Base of a 98 kg laden mobile robot; 120 a year, dry indoors. Datum: plate centre, x along travel. Top face 35.5 mm above ground, underside at least 20.

- Battery, 310 x 112, enters from below; tray screws M6 (±120, ±74).
- Walls: inner faces y ±60, 3.4 thick, 30 mm tabs at x ±85.
- Pivot seats at (140, ±138.8), and (−230, 0) turned 90°: M6 at (±12, ±28), 5 mm dowels at (0, ±28). Toe within 0.1°.
- Wheels 150 x 40 at (0, ±170), axle 75 above ground, removed sideways; gearboxes x ±36, y 76 to 134. Both move ±10 vertically.
- Castors sweep R61 about (±230, ±145).
- M6 buffers: (82, ±133.8), (235, ±58), (−230, ±58).
- Live contacts Ø32 at (194, ±28); their carrier: M5 (194 ±13, ±53).
- M5: stop brackets (±276, ±18), wheel guards (−100, ±159 and ±181).
- Cover screws M5, from below: (±284, ±52).

Everything that rolls hangs on this plate, so I make it one piece of 9.53 mm 5052 aluminium, which welds well to the walls. It is laser-cut, then drilled and tapped in a jig. The thickness gives an M6 thread 1.6 diameters of hold.

The outline follows what moves. A spine 152 mm wide leaves 8 mm to the castors' sweep. The wheel wells are open to the side, so a wheel comes off sideways. They are 146 mm long: with the wheel 10 mm down, its chord at the top face is 138 mm. A narrower well takes the gearbox.

The battery hatch is 334 x 116 mm. Beside the gearboxes only 16 mm of plate remains, and there the welded walls carry the bending.

Dowel holes of 5.1 mm, 56 mm apart, hold toe to 0.1 / 56, or 0.1°. The contacts pass 38 mm holes, with 3 mm of air all round.

CAD program (CadQuery, mm):

```python
"""Floor plate."""

import cadquery as cq

SHEET = 3.42
THICK = 9.53
CLEAR = {3: 3.4, 4: 4.5, 5: 5.5, 6: 6.6, 8: 9}
SIDES = (-1, 1)


def four(x, y):
    """The corners of a pattern about the origin."""
    return [(i * x, j * y) for i in SIDES for j in SIDES]


STOP_X = 294
LUG_SCREW = (284, 52)
FLOOR_X = 294
FLOOR_Y = 205
SPINE_Y = 76
BAY_Y = 60
WALL_TAB_X = 85
WALL_TAB = (30, 8)
TAB_PLAY = 0.2
HATCH, HATCH_SCREW = (167, 58), (120, 74)  # the battery goes in from below, already plugged in
CHARGE_X = 194
CHARGE_Y = 28
CHARGE_SCREW = (13, 53)
CONTACT_D = 32
CONTACT_GAP = 3
STOP_SCREW = (STOP_X - 18, 18)
WHEEL_W = 40
TRACK = 340
GEARBOX_Y = 134
ROCKER_X = 140
ROCKER_Y = GEARBOX_Y + THICK / 2
SEAT_SCREW = (12, 28)
DOWEL_D = 5
DOWEL_PLAY = 0.1
BUFFER_ARM = 58
BUFFER_INSET = 5
TALL_BUFFER_AT = (ROCKER_X + 95, 58)
CASTOR_X = 230
GUARD_SCREW = (-100, 11)


def holes(places, d):
    return cq.Workplane("XY").pushPoints(places).circle(d / 2).extrude(THICK)


def outline(points):
    """A polygon; a third number rounds that corner by a radius of its own."""
    body = cq.Workplane("XY").polyline([(x, y) for x, y, r in points]).close().extrude(THICK)
    for x, y, r in points:
        body = body.edges(cq.selectors.NearestToPointSelector((x, y, THICK / 2))).fillet(r)
    return body


ROCKER_SEATS = [(ROCKER_X, side * ROCKER_Y) for side in SIDES]
SEAT_SCREWS = [(sx + x, sy + y) for sx, sy in ROCKER_SEATS for x, y in four(*SEAT_SCREW)]
SEAT_SCREWS += [(-CASTOR_X - y, x) for x, y in four(*SEAT_SCREW)]
SEAT_DOWELS = [(sx, sy + side * SEAT_SCREW[1]) for sx, sy in ROCKER_SEATS for side in SIDES]
SEAT_DOWELS += [(-CASTOR_X + side * SEAT_SCREW[1], 0) for side in SIDES]
BUFFERS = [(ROCKER_X - BUFFER_ARM, side * (ROCKER_Y - BUFFER_INSET)) for side in SIDES]
BEAM_SPRINGS = [(-CASTOR_X, side * BUFFER_ARM) for side in SIDES]
TALL_BUFFERS = [(TALL_BUFFER_AT[0], side * TALL_BUFFER_AT[1]) for side in SIDES]
CHARGE_SCREWS = [(CHARGE_X + x, y) for x, y in four(*CHARGE_SCREW)]
GUARD_SCREWS = [(GUARD_SCREW[0], j * TRACK / 2 + k * GUARD_SCREW[1]) for j, k in four(1, 1)]

waist, inner = CASTOR_X - 68, (TRACK - WHEEL_W) / 2 - 3
well = [(73, FLOOR_Y, 12), (73, inner, 5), (46, inner, 5), (46, BAY_Y + 14, 5)]  # open to the side, where the wheel comes off
quarter = [(FLOOR_X, SPINE_Y, 8), (waist, SPINE_Y, 60), (waist, FLOOR_Y, 12), *well]
half = quarter + [(-x, y, r) for x, y, r in quarter[::-1]]

hatch = cq.Workplane("XY").rect(2 * HATCH[0], 2 * HATCH[1]).extrude(THICK).edges("|Z").fillet(8)
wall_tabs = (
    cq.Workplane("XY")
    .pushPoints([(side * WALL_TAB_X, 0) for side in SIDES])
    .rect(WALL_TAB[0] + 2 * TAB_PLAY, 2 * (BAY_Y + SHEET + TAB_PLAY))
    .extrude(THICK)
)

plate = (
    outline(half + [(-x, -y, r) for x, y, r in half])
    .cut(hatch)
    .cut(wall_tabs)
    .cut(holes(SEAT_SCREWS + four(*LUG_SCREW), CLEAR[6]))
    .cut(holes(SEAT_DOWELS, DOWEL_D + DOWEL_PLAY))
    .cut(holes([(CHARGE_X, side * CHARGE_Y) for side in SIDES], CONTACT_D + 2 * CONTACT_GAP))
    .cut(holes(four(*HATCH_SCREW) + BUFFERS + BEAM_SPRINGS + TALL_BUFFERS, 6))
    .cut(holes(GUARD_SCREWS + CHARGE_SCREWS + four(*STOP_SCREW), 5))
)

result = plate
```
